Behind the seat of a commode chair, something must stop the opened lid and take the user's back.

- It fixes to two upright round legs, 25.4 mm, axes 240 mm either side of centre. Saddle spacers set its own axis 26.4 mm behind theirs and suit a 25.4 mm round.
- Two M6 bolts a side, fore and aft, at 528 and 578 mm above the floor.
- The lid turns about an axis 495 mm up, in line with the legs. Its outer face lies 39.5 mm from that axis.
- The lid must rest past the vertical, at 93 to 100 degrees from closed, so that it stays up by its weight.
- The user leans with 500 N, shared by both sides.
- Indoor, wet; 20,000 needed yearly.

The stop angle sets the shape. A straight upright bar, 26.4 mm behind the hinge, would catch the lid at about 85 degrees, short of the vertical. So the sides rise straight past the bolts, then lean back 18 degrees from 614 mm up to a cross run at 769 mm. There the lid stops at 95 degrees.

One tube does it all: 6063-T6, 25.4 × 2.5 mm, bent soft, drilled, aged, polished and anodised. All four bends share a 56 mm radius, so the bender keeps one tool. The kink starts 27 mm above the upper bolt, which leaves that joint a straight seat.

At 250 N a side, the lever from the lower bolt to the top is 241 mm, so the upper bolt pulls 250 × 241/50 = 1.2 kN. The tube is weakest at that bolt's hole: 250 × 191 mm = 48 N m over about 600 mm³ gives 80 MPa, against a yield of 170.

The model, in FreeCAD:

```python
"""Back bar, with z up from the floor and y toward the rear; the legs' axes stand at y = 190."""

import FreeCAD as App
import Part
from FreeCAD import Vector
from math import radians, sin, tan

TUBE_D, BEND_R = 25.4, 56
BAR_WALL = 2.5
TUBE_R = TUBE_D / 2
LEG_X = 240
LEG_Y = 190
SPACER_WAIST = 1
TUBE_PITCH = TUBE_D + SPACER_WAIST
BACK_Y, BACK_END_Z, BACK_KINK_Z, BACK_TOP_Z, BACK_LEAN = LEG_Y + TUBE_PITCH, 505, 614, 769, 18
BACK_TOP_Y = BACK_Y + (BACK_TOP_Z - BACK_KINK_Z) * tan(radians(BACK_LEAN))
BOLT_PITCH = 50
BACK_BOLT_Z = [528 + k * BOLT_PITCH for k in (0, 1)]
M6_HOLE = 6.6
SIDES = (-1, 1)
BACK_SIDE = [(BACK_Y, BACK_END_Z), (BACK_Y, BACK_KINK_Z), (BACK_TOP_Y, BACK_TOP_Z)]
BACK_PATH = [Vector(s * LEG_X, y, z) for s in SIDES for y, z in BACK_SIDE[::-s]]
BACK_DRILLS = [(s * LEG_X, z) for s in SIDES for z in BACK_BOLT_Z]


def bent_path(points, radius):
    """Wire through the points, with an arc of the given radius at each inner corner."""
    edges = []
    start = points[0]
    for before, corner, after in zip(points, points[1:], points[2:]):
        u = (before - corner).normalize()
        v = (after - corner).normalize()
        half = u.getAngle(v) / 2
        setback = radius / tan(half)
        arc_start = corner + u * setback
        arc_mid = corner + (u + v).normalize() * (radius / sin(half) - radius)
        arc_end = corner + v * setback
        edges.append(Part.LineSegment(start, arc_start).toShape())
        edges.append(Part.Arc(arc_start, arc_mid, arc_end).toShape())
        start = arc_end
    edges.append(Part.LineSegment(start, points[-1]).toShape())
    return Part.Wire(edges)


path = bent_path(BACK_PATH, BEND_R)

outer, inner = [
    path.makePipeShell([Part.Wire(Part.makeCircle(r, BACK_PATH[0]))], True, False)
    for r in (TUBE_R, TUBE_R - BAR_WALL)
]
tube = outer.cut(inner)

# What the drills take out
holes = [
    Part.makeCylinder(
        M6_HOLE / 2, 2 * (TUBE_R + 1), Vector(x, BACK_Y - TUBE_R - 1, z), Vector(0, 1, 0)
    )
    for x, z in BACK_DRILLS
]

result = tube.cut(holes)
Part.show(result)
```
